In a toy quadcopter, an 8.1 g lithium pouch cell lies in a plastic tray, and something must keep its soft nose from striking the tray's front wall in a crash at 20 times gravity. The nose is 20 mm wide and 7 mm high with rounded edges, the wall before it is flat, about 20.5 mm wide and 7.5 mm high, and 1.0 mm is free between them. The piece has to stay put when the cell is replaced and must not press on the cell in normal use; 100,000 are needed a year.

At 20 g the cell pushes with 0.0081 × 9.81 × 20 = 1.6 N. Spread over 100 mm² that is only 0.016 MPa, which calls for soft foam and not for rubber.

The pad is 17 x 6 mm, so it covers most of the nose and stays inside the wall's outline. At 1.0 mm thick it just fills the gap and leaves the cell unsqueezed. Its adhesive face goes on the wall, so it remains in the tray when the cell is changed.

A flat outline in strip foam is a job for a steel-rule die. The corners have a 1.5 mm radius, which the bent rule follows easily and which leaves no sharp corner to peel.

CAD program (CadQuery, mm):

```python
"""Battery pad."""

import cadquery as cq

PAD, PAD_CORNER = (17, 6, 1), 1.5  # foam between the cell's nose and the tray's

pad = (
    cq.Workplane("XY")
    .box(*PAD, centered=(True, True, False))
    .edges("|Z")
    .fillet(PAD_CORNER)
)

result = pad
```
